- Job: carries a servo motor's rotor and delivers its torque. 10,000 a year.
- Datum: the motor's mounting face; minus is outward, plus is into the motor, in mm.
- Output: 14 h6 from −3 to −30, key 5 × 5 × 20 seated 3 deep, M5 thread in the end.
- A 15 mm lip seal may run between −2.5 and 2.5.
- Front bearing: bore 15, from 6 to 17, fitted from the output end; inner ring 21.4 outside.
- Rotor core with its end rings: bore 16, from 19.5 to 64.5, fitted from the rear.
- Rear bearing: bore 12, from 69 to 77, inner ring 17.1 outside. It takes the thrust.
- Sensor magnet's holder: bore 8, from 77.5 to 81.5.
- Loads: 180 N radial at −15, 90 N axial, 3.8 N m peak, 3,000 rpm.

Every seat is round and coaxial, so the shaft is turned from C45 bar and its journals are ground between centres.

The diameters fall away from a 19 mm collar at 17 to 19.5 mm. The front bearing slides over the 14 mm output onto 15.01 mm and stops at the collar. The core passes the smaller rear end onto 16.03 mm and stops at the collar's other side. A 15 mm shoulder takes inward thrust into the rear bearing, which sits on 12.01 mm. The holder's seat is 8.025 mm.

Bending peaks at the front bearing: 180 N × 26.5 mm = 4.77 N m on 15 mm, or 14 MPa. At the keyway, the 8 mm core inside its floor, less the M5 hole, would carry 3.8 N m alone at 45 MPa.

Grinding reliefs, 1 mm wide and 0.2 mm deep, let the wheel run out at the three mounting shoulders. The 15 mm journal starts at −2.5 mm, so a seal runs on a ground surface. Grinding alone wouldn't do: C45 bar is well under the 45 HRC that a seal's lip needs, and the lip would wear a groove in it. Any motor may get a seal, so every shaft is induction-hardened from −2.5 to 2.5 mm before it is ground. At least 45 HRC must be left to a depth of 0.3 mm after grinding, which C45 reaches with ease. The keyway ends 4.5 mm from this band and stays soft.

The model, in build123d:

```python
"""Shaft. Its origin lies in the mounting face; the keyway faces +X."""

import math
from build123d import *

LEAD_IN = 0.5
M5 = 5
M5_TAP = 4.2
FRONT_BEARING, FRONT_BEARING_X = (15, 21.4, 35, 11), 6  # 6202: bore, inner ring, outside, width; pressed on here, while its outer ring slides in the motor's front flange
COLLAR_X = FRONT_BEARING_X + FRONT_BEARING[3]
STACK_X, SHEET_T, SHEETS = 22, 0.5, 80
STACK_L = SHEET_T * SHEETS
CORE_BORE = 16
BALANCE_T = 2.5
SHAFT_D, SHAFT_OUT, SHAFT_STEP_X, SHAFT_CHAMFER = 14, 30, -2.5, 1
END_HOLE_SINK, END_HOLE_THREAD, END_HOLE_DRILL = 7.5, 12, 15
KEY_W = 5
KEYWAY_W = 4.98
KEY_L = 20
KEY_DEPTH = 3
KEY_X = -17
JOURNAL_FIT = 0.01
CORE_FIT = 0.03
HOLDER_FIT = 0.025
COLLAR_D, REAR_SHOULDER_D, TAIL_D, TAIL_END_X = 19, 15, 8, 81.5
RELIEF_W, RELIEF_DEPTH, CENTRE_D = 1, 0.2, 3  # grinding reliefs and the tail's centre hole
REAR_BEARING, REAR_BEARING_X = (12, 17.1, 28, 8), 69  # 6001; it locates the shaft, next to the encoder
CORE_SEAT_X = (STACK_X - BALANCE_T, STACK_X + STACK_L + BALANCE_T + LEAD_IN)
UNDER = (Align.CENTER, Align.CENTER, Align.MAX)


def half_section(points):
    """A closed outline of (radius, z), to revolve about Z; a third number rounds that corner."""
    with BuildSketch(Plane.XZ) as section:
        Polygon(*[p[:2] for p in points], align=None)
        for r, z, radius in (p for p in points if len(p) == 3):
            fillet(section.vertices().sort_by_distance((r, z, 0))[0], radius)
    return section.sketch


def drilled(depth, d, drill_depth, drill_d):
    """A blind tapped hole that runs from z = 0 down, with the drill's run-out and point."""
    point = drill_d / 2 * math.tan(math.radians(20))
    with BuildPart() as hole:
        revolve(half_section([(0, 0), (d / 2, 0), (d / 2, -depth), (drill_d / 2, -depth), (drill_d / 2, -drill_depth), (0, -drill_depth - point)]), Axis.Z)
    return hole.part


JOURNALS = {  # diameter, from, to
    "output": (SHAFT_D - 0.005, -SHAFT_OUT, SHAFT_STEP_X),
    "front": (FRONT_BEARING[0] + JOURNAL_FIT, SHAFT_STEP_X, COLLAR_X),  # induction-hardened to at least 45 HRC from -2.5 to 2.5 before grinding, for a seal's lip
    "core": (CORE_BORE + CORE_FIT, *CORE_SEAT_X),
    "rear": (REAR_BEARING[0] + JOURNAL_FIT, REAR_BEARING_X, REAR_BEARING_X + REAR_BEARING[3]),
    "tail": (TAIL_D + HOLDER_FIT, REAR_BEARING_X + REAR_BEARING[3], TAIL_END_X)}
RELIEFS = [("front", COLLAR_X - RELIEF_W), ("core", CORE_SEAT_X[0]), ("rear", REAR_BEARING_X)]


def shaft_profile(stock=0):
    """The shaft's outside as (radius, z), with that much grinding stock on its journals."""
    output, front, core, rear, tail = [d / 2 + stock for d, _, _ in JOURNALS.values()]
    step, collar, shoulder, rear_end = 0.3, COLLAR_D / 2, REAR_SHOULDER_D / 2, JOURNALS["rear"][2]
    return [(output - SHAFT_CHAMFER - stock, -SHAFT_OUT), (output, SHAFT_CHAMFER + stock - SHAFT_OUT), (output, SHAFT_STEP_X - LEAD_IN), (front, SHAFT_STEP_X),
            (front, COLLAR_X), (collar, COLLAR_X), (collar, CORE_SEAT_X[0]), (core, CORE_SEAT_X[0]), (core, CORE_SEAT_X[1] - LEAD_IN - stock), (shoulder, CORE_SEAT_X[1]),
            (shoulder, REAR_BEARING_X), (rear, REAR_BEARING_X), (rear, rear_end - LEAD_IN - stock), (rear - LEAD_IN - stock, rear_end), (tail, rear_end),
            (tail, TAIL_END_X - step - stock), (tail - step - stock, TAIL_END_X)]


with BuildPart() as shaft:
    revolve(half_section([(0, -SHAFT_OUT), *shaft_profile(), (0, TAIL_END_X)]), Axis.Z)
    for journal, z in RELIEFS:
        r = JOURNALS[journal][0] / 2
        revolve(half_section([(r - RELIEF_DEPTH, z), (r + 1, z), (r + 1, z + RELIEF_W), (r - RELIEF_DEPTH, z + RELIEF_W)]), Axis.Z, mode=Mode.SUBTRACT)
    with Locations(Location((0, 0, -SHAFT_OUT), (180, 0, 0))):
        add(drilled(END_HOLE_THREAD, M5, END_HOLE_DRILL, M5_TAP), mode=Mode.SUBTRACT)
        Cone(0, END_HOLE_SINK / 2, END_HOLE_SINK / 2 / math.tan(math.radians(30)), align=UNDER, mode=Mode.SUBTRACT)
    with Locations((0, 0, TAIL_END_X)):
        Cone(0, CENTRE_D / 2, CENTRE_D / 2 / math.tan(math.radians(30)), align=UNDER, mode=Mode.SUBTRACT)
    with BuildSketch(Plane.YZ.offset(SHAFT_D / 2 - KEY_DEPTH)):
        with Locations((0, KEY_X)):
            SlotOverall(KEY_L, KEYWAY_W, rotation=90)
    extrude(amount=KEY_W, mode=Mode.SUBTRACT)

result = shaft.part
```
